Two halves of a plastic cover meet at the side of a robot's base. This part holds both at their seam and ties them to the deck inside.

- Datum: robot's middle plane, floor, and the seam.
- The deck's top is at 210.9 high and ends 197 from the middle. It has two M4 threads, 186 from the middle and 13 to each side of the seam.
- The cover's inner face is 264.3 from the middle at 198 high, and leans inward by 1.5 degrees as it rises.
- One M4 screw comes through each half from outside, 13 from the seam and 198 high. The cover is removed often, and nobody can reach behind it.
- A hand on the cover may press down with 100 N.
- Dry indoor air. 300 a year.

The part bridges 67 mm from the deck's edge to the cover, so it is a cantilever. An angle, laser-cut and bent from 3.04 mm 5052, does this in one piece, and this alloy bends without cracking at an inner radius of one thickness.

It is 50 wide. At the deck's edge 100 N x 67 mm gives 6,700 N mm; the section's 77 mm³ then sees 87 MPa, less than half of the alloy's typical yield strength.

The short leg lies flat on the cover's inner face, so the bend is 88.5 degrees instead of 90. It has two holes of 5.4 for pressed M4 nuts, which give captive threads. The long leg lies on the deck, with two clearance holes of 4.5.

The part in FreeCAD (millimetres):

```python
"""Seam bracket. Reaches from the deck to the cover's side, and holds both halves at their seam."""

import math
import FreeCAD as App
import Part
from FreeCAD import Vector

SHEET = 3.04
PLATE = 6.35
SLAB = 9.53
WALL = 3
DRAFT = 1.5
SEAM = 0.5
CLEAR = {3: 3.4, 4: 4.5, 5: 5.5, 6: 6.6, 8: 9}
CLINCH_D = 5.4


def pair(x, y=0):
    """A point on the robot's left, and its twin on the right."""
    return [(x, y), (-x, y)]


def slope(angle):
    return math.tan(math.radians(angle))


WIDTH = 551
SKIRT_INSET = 7
STRIP_H = 11
CASTER_H = 128
SEAM_SCREW_Y, SEAM_SCREW_Z, SEAM_BRACKET_W, SEAM_BRACKET_X = 13, 198, 50, 186
SHORT_POST = 67
LOWER_Z = CASTER_H
LOWER_TOP = LOWER_Z + SLAB
SKIRT_TOP = LOWER_TOP + WALL
COVER_Z = SKIRT_TOP + STRIP_H + SEAM
DECK_Z = LOWER_TOP + SHORT_POST
DECK_TOP = DECK_Z + PLATE
COVER_SIDE = App.Placement(
    Vector(WIDTH / 2 - SKIRT_INSET, 0, COVER_Z),
    App.Rotation(Vector(0, 0, 1), 90) * App.Rotation(Vector(1, 0, 0), 90 - DRAFT),
)


def on(face, points, depth=0):
    """Places at points of a face, depth below it."""
    return [face * App.Placement(Vector(x, y, -depth), App.Rotation()) for x, y in points]


def level(z, points):
    """Places that look up, at height z."""
    return on(App.Placement(Vector(0, 0, z), App.Rotation()), points)


def bore(shape, places, d, depth):
    """Holes that go in at places which look out of the piece."""
    # 1 mm over at both ends
    drill = Part.makeCylinder(d / 2, depth + 2, Vector(0, 0, 1), Vector(0, 0, -1))
    return shape.cut([drill.transformed(at.toMatrix()) for at in places])


def round_bend(shape, corner, r):
    """Rounds the edge along y whose middle is at corner."""
    edges = [e for e in shape.Edges if e.CenterOfMass.distanceToPoint(corner) < 0.01]
    return shape.makeFillet(r, edges)


SEAM_FEET = [(SEAM_BRACKET_X, -SEAM_SCREW_Y), (SEAM_BRACKET_X, SEAM_SCREW_Y)]

tilt = math.radians(DRAFT)
wall = lambda z: COVER_SIDE.Base.x - (z - COVER_Z) * slope(DRAFT) - WALL / math.cos(tilt)
low, top = SEAM_SCREW_Z - 10, DECK_TOP + SHEET

# The section of the sheet, bent with an inner radius of its thickness
outer = Vector(wall(top), 0, top)
inner = Vector(wall(top - SHEET) - SHEET / math.cos(tilt), 0, top - SHEET)
section = [
    Vector(wall(low), 0, low),
    outer,
    Vector(SEAM_BRACKET_X - 10, 0, top),
    Vector(SEAM_BRACKET_X - 10, 0, top - SHEET),
    inner,
    Vector(wall(low) - SHEET * math.cos(tilt), 0, low - SHEET * math.sin(tilt)),
]
bracket = Part.Face(Part.makePolygon(section + section[:1])).extrude(Vector(0, SEAM_BRACKET_W, 0))
bracket.translate(Vector(0, -SEAM_BRACKET_W / 2, 0))
bracket = round_bend(bracket, outer, 2 * SHEET)
bracket = round_bend(bracket, inner, SHEET)

SEAM_SCREWS = on(COVER_SIDE, pair(SEAM_SCREW_Y, SEAM_SCREW_Z - COVER_Z), WALL)
bracket = bore(bracket, level(top, SEAM_FEET), CLEAR[4], SHEET)
bracket = bore(bracket, SEAM_SCREWS, CLINCH_D, SHEET)

result = bracket
Part.show(result)
```
